This is the hand-turned ring of a solvent bottle cap: it screws onto a GL45 glass neck (cap thread 45.3 mm by 4 mm pitch, crests 42.6 mm) and presses down a PTFE stopper that must stay still while the ring turns. Measured from the top face of the stopper's 41.8 mm flange, the bottle's rim lies 5.5 mm below and needs at least 12 mm of thread under it; above the flange the stopper is a 34.9 mm journal up to 2.85 mm, widening to a 36 mm snap bead at 3.6 mm, and it is pressed in once from below and wants about 0.4 mm of end play. Gloved hands turn the ring at up to 2 N m, it pushes with about 280 N, it may be 65 mm across, and 20,000 a year must survive solvents, dishwashers and a 121 °C autoclave.

Heat and solvents together point to PPS-GF40, and an outside thread-free grip with a GL45 thread inside suits injection moulding on an unscrewing core.

The bore is 35.5 mm. At 121 °C the PTFE journal grows about 0.5 mm, so the 0.6 mm of play keeps it turning, while the 36 mm bead still overhangs the bore. A small chamfer under the bead gives the 0.4 mm of end play. Below the bore, a flat shoulder pushes the flange.

At 27.8 mm radius, 2 N m is 72 N at the fingers, so the outside has eight lugs at the foot and eight notches at the top, staggered. Lugs widen downward and notches upward, and the wall has 1.3 degrees of draft, so the cavity lifts straight off. The notches lean inward and still leave about 1.6 mm of wall. A plain band 7.6 mm high runs between them.

The model, in CadQuery:

```python
"""Screw ring. Heights run up from its foot; the top face of the stopper's flange lies at CEILING_Z."""

import cadquery as cq
from math import hypot, radians, tan

GL45_D = 45.3
GL45_CREST_D = 42.6
RING_R, RING_H = 27.8, 28.7
RING_BORE, BORE_CHAMFER = 35.5, (0.25, 0.35)  # the chamfer lies under the stopper's bead and gives it end play
RIM_Z, FLARE_Z, BAND_Z, EDGE_Z = 1.2, 5.5, (11.5, 19.1), 27.5
WALL_R, WALL_DRAFT, BAND_STEP = 25.9, 1.3, 0.1
GRIPS = 8
LUG_W, LUG_H, LUG_TOP_R = (11.1, 5.5), 10.9, 27.3
NOTCH_W, NOTCH_Z, NOTCH_R, NOTCH_LEAN, NOTCH_BLEND = (5.3, 10.6), 19.6, 24.2, 12, 0.3
CEILING_Z, THREAD_Z, MOUTH_D = 25.5, (4, 19.5), 48.4


def wall(z, steps=0):
    """Outside radius of the ring's drafted wall, above so many steps of the label band."""
    return WALL_R - (z - FLARE_Z) * tan(radians(WALL_DRAFT)) - steps * BAND_STEP


def outline(*points, rounds={}):
    """A sketch of a closed outline; rounds gives corners, by their number, a radius."""
    sketch = cq.Sketch().face(cq.Wire.makePolygon([cq.Vector(*p) for p in points], close=True))
    for k, radius in rounds.items():
        sketch = sketch.vertices(cq.NearestToPointSelector(points[k])).fillet(radius).reset()
    return sketch


def wedge(widths, low, high, rounds={}):
    """A sketch of an upright trapezoid, its corners counted from the lower left."""
    return outline((-widths[0] / 2, low), (widths[0] / 2, low), (widths[1] / 2, high), (-widths[1] / 2, high), rounds=rounds)


def on_notch_rim(edge):
    """Whether an edge lies where a notch meets the wall above the label band."""
    p = edge.positionAt(0.5)
    return NOTCH_Z - 0.1 < p.z < EDGE_Z - 0.5 and abs(hypot(p.x, p.y) - wall(p.z, 2)) < 0.01


lug = (
    cq.Workplane("XZ")
    .placeSketch(outline((MOUTH_D / 2, RIM_Z), (RING_R, RIM_Z), (LUG_TOP_R, LUG_H), (MOUTH_D / 2, LUG_H)))
    .revolve()
    .intersect(cq.Workplane("YZ").placeSketch(wedge(LUG_W, RIM_Z, LUG_H, rounds={2: 0.8, 3: 0.8})).extrude(RING_R + 1))
    .faces(">X").edges().filter(lambda edge: edge.Center().z > RIM_Z + 1)
    .fillet(0.4)
)

notch_plane = cq.Plane(origin=(NOTCH_R, 0, NOTCH_Z), xDir=(0, 1, 0), normal=(1, 0, tan(radians(NOTCH_LEAN))))
notch_face = wedge(NOTCH_W, 0, RING_H - NOTCH_Z + 0.5, rounds={0: 0.8, 1: 0.8}).faces().val().moved(cq.Location(notch_plane))
notch = (
    cq.Workplane(obj=cq.Solid.extrudeLinear(notch_face, cq.Vector(5, 0, 0)))
    .faces("<X").edges().filter(lambda edge: edge.Center().z < RING_H - 1)
    .fillet(NOTCH_BLEND)
)

# foot, label band and top
band = [(wall(z, k + step), z) for k, z in enumerate(BAND_Z) for step in (0, 1)]
profile = outline(
    (MOUTH_D / 2, 0), (RING_R - 0.4, 0), (RING_R, 0.4), (RING_R, RIM_Z), (WALL_R, FLARE_Z), *band,
    (wall(EDGE_Z, 2), EDGE_Z), (RING_BORE / 2 + BORE_CHAMFER[0], RING_H), (RING_BORE / 2, RING_H - BORE_CHAMFER[1]),
    (RING_BORE / 2, CEILING_Z + 0.6), (RING_BORE / 2 + 0.4, CEILING_Z),
    (GL45_CREST_D / 2 - 0.05, CEILING_Z), (GL45_CREST_D / 2, THREAD_Z[1] + 1),
    (GL45_D / 2, THREAD_Z[1]), (GL45_D / 2, THREAD_Z[0]), rounds={4: 1.5, 9: 0.5, 14: 0.3, 15: 0.8, 16: 0.8})
ring = (
    cq.Workplane("XZ")
    .placeSketch(profile)
    .revolve()
    .union(cq.Workplane("XY").polarArray(0, 180 / GRIPS, 360, GRIPS).eachpoint(lug.val()))
    .cut(cq.Workplane("XY").polarArray(0, 0, 360, GRIPS).eachpoint(notch.val()))
    .edges().filter(on_notch_rim)
    .fillet(NOTCH_BLEND)
)

result = ring
```
